A band saw's upper wheel hangs on a slide, 93.4 mm wide and 48.7 mm deep, which moves up and down between two of these guides on a back wall of 2.66 mm sheet, with 0.3 mm of play at each face. From the axle, the slide spans 80 mm below to 34 mm above and moves 33 mm down and 14 mm up, a lifter of the same width works up to 124 mm above, the roof is 194.3 mm up, and a sill rises to 206.4 mm below. The blade pulls with 3.2 kN, 77 mm ahead of the wall, and drives the slide forward with 3,200 x 53 / 88 = 1,930 N against a keeper strip on each guide, 244 mm long and centred 22 mm above the axle; 6,000 guides are needed a year.

Each guide is a flat bar set on edge, laser-cut from 9.53 mm S235 plate. The slide runs along its rolled face, so nothing is milled.

Its depth of 49.3 mm is the slide's 48.7 mm plus 0.3 mm of play front and rear, once the keeper lies on its front edge. Half the forward push, 965 N, comes to each keeper. Three M5 threads, 100 mm apart and 14 mm deep, hold it; the plate leaves 2.3 mm of steel on each side of them.

The bar runs from the roof to 205 mm below the axle, farther than the slide travels, because it also ribs the thin wall. The blade's pull bends that wall with 3,200 x 0.077 = 246 N m. If the two bars took it all, they would see about 50 MPa at a screw hole. The lower end stays 1.4 mm above the sill.

CAD program (FreeCAD, mm):

```python
"""Slide rail. x is from its middle and z from the upper axle; the back wall's inner face is at y = 50.66, and +y points to the front."""

import FreeCAD as App
import Part
from FreeCAD import Vector

REAR = Vector(0, -1, 0)
WALL_T = 2.66
RAIL_T = 9.53
BACK_Y = 48
INSIDE_Y = BACK_Y + WALL_T
TOP_Z = 1820
WALL_TOP = TOP_Z - WALL_T
LOWER_Z = 704
CENTRES = 919
UPPER_Z = LOWER_Z + CENTRES
WAY_Y = 100
KEEPER_SCREW_WS = (-78, 22, 122)


def block(x0, x1, y0, y1, z0, z1):
    return Part.makeBox(x1 - x0, y1 - y0, z1 - z0, Vector(x0, y0, z0))


def drill(shape, d, depth, places, way):
    return shape.cut([Part.makeCylinder(d / 2, depth, p, way) for p in places])


part = block(-RAIL_T / 2, RAIL_T / 2, INSIDE_Y, WAY_Y, -205, WALL_TOP - UPPER_Z)
part = drill(part, 5, 14, [Vector(0, WAY_Y, w) for w in KEEPER_SCREW_WS], REAR)

result = part
Part.show(result)
```
